This piece closes the tool end of a hand-sized air spindle and carries the bearing next to the tool. Measure from the housing's front face.

- Housing: 41 mm outside; M38 x 0.75 for 9.5 mm inward; 37 H6 bore from 12.5 mm inward, for alignment.
- Bearing 17 x 30 x 7: front face 19 mm ahead; 300 N radial, 130 N axial.
- Clamping sleeve behind it: M32 x 1, 1 to 8.5 mm ahead, then a 32.985 mm pilot from 2 to 21 mm inward, bringing 200 N from a second bearing.
- Spindle: 20 mm, 12,000 rpm. Its spanner flats start 29.5 mm ahead and stay free.

Leakage air from the motor arrives round the sleeve, 10 mm ahead. Use it to keep chips and coolant out, but not through the bearing's grease. Stay within 41 mm diameter and keep it light. We need 1,000 a year.

Low mass and modest load point to aluminium 6061-T6: 300 N on a 30 x 7 mm seat is only 1.4 MPa. It is turned and anodised black.

Bearing seat, labyrinth, pilot and both threads are cut in one chucking from the rear, so they share an axis. The 36.985 mm pilot reaches 17 mm inward and engages the housing bore for 4 mm. Inside it, a 33 mm bore guides the clamping sleeve.

A rubbing seal would run at 12.6 m/s on the spindle. I use three 1 mm lands with 0.15 mm of clearance instead. Three grooves, 0.8 mm deep in the bearing's seat, lead the leakage air past the bearing into a 26.5 mm room behind the lands, and it blows out through them.

The front ends 27.5 mm ahead, 2 mm short of the spanner flats. The outside tapers from 41 to 28.5 mm, which saves mass and still leaves more than 1 mm outside the grooves.

CAD program (FreeCAD, mm):

```python
"""Nose cap."""

import FreeCAD as App
import Part
from FreeCAD import Vector

PILOT = 0.015  # clearance of the pilot in the housing's bore, on the diameter
SEAT = 0.008  # H6 for the outer rings that slide in
BYPASSES, BYPASS_DEPTH = 3, 0.8  # grooves along a bearing's seat lead leaking air past it
NOSE_BEARING = (17, 30, 7, 21.2)  # ISO 15, 6903: bore, outside, width, inner ring
BODY_D = 41
MOTOR_D = 37
CAP_M = 38
CAP_SPIGOT = 9
NOSE_L, NOSE_BAND, NOSE_TIP_D, NOSE_FILLET, NOSE_BLEND, NOSE_BORE = 27.5, 12, 28.5, 1.5, 6, 22.5
SEAT_Z, NOSE_PILOT_L, LOCK_BORE = -19, 17, 33
LABYRINTH_D, LABYRINTH_Z = 20.3, -25.5  # 0.15 round the spindle
LABYRINTH_GROOVES = [(NOSE_BORE, LABYRINTH_Z + z, LABYRINTH_Z + z + 1) for z in (1, 3)]
PURGE_D, PURGE_Z = 26.5, -20.5  # from this room the motor's leakage blows out through the labyrinth
NOSE_BYPASS = (NOSE_BEARING[1], 10, PURGE_Z, -10.5)  # seat, cutter, from, to
LOCK_M, LOCK_PITCH = 32, 1
NOSE_RELIEF = (36.8, 0, 2)
NOSE_LOCK_THREAD, NOSE_LOCK_RELIEF = (LOCK_M, LOCK_PITCH, -9, -1), (32.3, -11, -9)
NOSE_OUT = [(NOSE_TIP_D, -NOSE_L), (BODY_D, -NOSE_BAND), (BODY_D, 0, 0.2), (CAP_M, 0), (CAP_M, CAP_SPIGOT - 0.5),
            (MOTOR_D - PILOT, CAP_SPIGOT), (MOTOR_D - PILOT, NOSE_PILOT_L, 0.5)]
NOSE_IN = [(NOSE_BORE, -NOSE_L, 0.3), (NOSE_BORE, LABYRINTH_Z), (LABYRINTH_D, LABYRINTH_Z), (LABYRINTH_D, PURGE_Z),
           (PURGE_D, PURGE_Z), (PURGE_D, SEAT_Z),
           (NOSE_BEARING[1] + SEAT, SEAT_Z), (NOSE_BEARING[1] + SEAT, NOSE_LOCK_RELIEF[1], 0.2), (LOCK_M, NOSE_LOCK_RELIEF[1]),
           (LOCK_M, NOSE_LOCK_THREAD[3]), (LOCK_BORE, NOSE_LOCK_THREAD[3]), (LOCK_BORE, NOSE_PILOT_L, 0.4)]


def chamfered(outline):
    """The corners of an outline in the XZ plane, with its chamfers cut."""
    corners, points = [Vector(d / 2, 0, z) for d, z, *_ in outline], []
    for i, (corner, (_, _, *size)) in enumerate(zip(corners, outline)):
        sides = corners[i - 1], corners[(i + 1) % len(corners)]
        points += [corner + (side - corner).normalize() * size[0] for side in sides] if size else [corner]
    return points


def turned(outline):
    """Turned piece from the outline of its half section."""
    points = chamfered(outline)
    half = Part.Face(Part.makePolygon(points + points[:1]))
    return half.revolve(Vector(0, 0, 0), Vector(0, 0, 1), 360)


def groove(root, start, end, open_to=BODY_D + 1):
    return turned([(root, start), (root, end), (open_to, end), (open_to, start)])


def bypasses(seat, cutter, start, end):
    centre = Vector((seat - cutter) / 2 + BYPASS_DEPTH, 0, start)
    tool = Part.makeCylinder(cutter / 2, end - start, centre)
    return [tool.rotated(Vector(0, 0, 0), Vector(0, 0, 1), i * 360 / BYPASSES) for i in range(BYPASSES)]


def rim(shape, d, z):
    """The circular edges of diameter d at height z."""
    return [e for e in shape.Edges if isinstance(e.Curve, Part.Circle)
            and abs(e.Curve.Radius - d / 2) < 1e-3 and abs(e.Curve.Center.z - z) < 1e-3]


cap = turned(NOSE_OUT + NOSE_IN[::-1])
cap = cap.makeFillet(NOSE_FILLET, rim(cap, NOSE_TIP_D, -NOSE_L))
cap = cap.makeFillet(NOSE_BLEND, rim(cap, BODY_D, -NOSE_BAND))
cap = cap.cut(groove(*NOSE_RELIEF))
for each in (NOSE_LOCK_RELIEF, *LABYRINTH_GROOVES):
    cap = cap.cut(groove(*each, open_to=0))
cap = cap.cut(bypasses(*NOSE_BYPASS))

result = cap.removeSplitter()
Part.show(result)
```
